In an adjustable pipette, one rod links the thumb button to the piston. Turning it sets the volume; pushing it moves the piston.

Heights from the rod's foot:
- 0: the foot pushes and turns on a flat PVDF plate, with up to 9 N.
- 31 to 52 mm: a number wheel slides along the rod and must turn with it. Its bore is a hexagon, 6.06 mm across flats.
- 54.7 mm: here the rod must stop against the underside of a nut 11.6 mm long, thread 5.8 mm with 1.6 mm lead.
- 74.2 mm: the button's foot, which stops on the nut's top.
- 84.2 mm: floor of the button's 3.54 mm hole.

The rod enters the nut from below, and also passes 7.2 mm holes. Setting torque is up to 40 N mm. Required: 50,000 a year.

Start from the number wheel: it needs a hexagon, and 6 mm hexagon bar has one already. The rod is sawn from such bar in stainless 303, which cuts freely, and only its ends are turned. The corners measure 6.9 mm, so they pass the 7.2 mm holes.

The hexagon ends at 54.7 mm, and its shoulder is the stop against the nut. A relief 3.7 mm in diameter and 2.4 mm wide lets the threading tool run out. The thread goes on to 73.9 mm; with the nut on the shoulder, 9.2 mm of it is still engaged.

The top is a knurled 3.6 mm spigot, pressed 0.06 mm into the button. It is thinner than the thread's root, so it passes through the nut first. The thread stops 0.3 mm short of the button's foot, so the hole's floor sets the height.

The foot is coned to a 2 mm flat, which keeps friction near the axis: 9 N / 3.1 mm² = 3 MPa.

CAD program (build123d, mm):

```python
"""Spindle."""

from build123d import *

LEAD = 1.6
UL_A_TURN = 10
UL_MIN = 5
UL_SET = 24
UL_MAX = 50
UL_OVER = 2
RISE, SINK = (UL_MAX + UL_OVER - UL_SET) * LEAD / UL_A_TURN, (UL_SET - UL_MIN + UL_OVER) * LEAD / UL_A_TURN
WEB = 87
HEX = 6
SPINDLE_D = 5.8
POINT_R = 1
POINT_SLOPE = 0.5
SPIGOT_D = 3.6
SPIGOT_L = 10
SPIGOT_CHAMFER = 0.25
RELIEF = (3.7, 1.5 * LEAD)  # diameter, width
NUT_L = 2 * SPINDLE_D
SPINDLE_END = 16.2
HEX_TOP = WEB - NUT_L - RISE
BUTTON_FOOT = WEB + SINK
THREAD_END, THREAD_CHAMFER = BUTTON_FOOT - 0.3, (SPINDLE_D - SPIGOT_D) / 2


def outline(*points, plane=Plane.XZ):
    """A face through the points: (radius, z) for a revolve."""
    return plane * Face(Wire.make_polygon(points))


# From the foot: hexagon, metering thread, knurled spigot
shoulder, end, top = HEX_TOP - SPINDLE_END, THREAD_END - SPINDLE_END, BUTTON_FOOT + SPIGOT_L - SPINDLE_END
r, neck, spigot = SPINDLE_D / 2, RELIEF[0] / 2, SPIGOT_D / 2
with BuildPart() as spindle:
    with BuildSketch():
        RegularPolygon(HEX / 2, 6, major_radius=False)
    extrude(amount=top)
    revolve(outline((0, 0), (POINT_R, 0), (4, (4 - POINT_R) * POINT_SLOPE), (4, shoulder), (neck, shoulder), (neck, shoulder + RELIEF[1]), (r, shoulder + RELIEF[1]),
                    (r, end - THREAD_CHAMFER), (spigot, end), (spigot, top - 2 * SPIGOT_CHAMFER), (spigot - SPIGOT_CHAMFER, top), (0, top)), mode=Mode.INTERSECT)

result = spindle.part
```
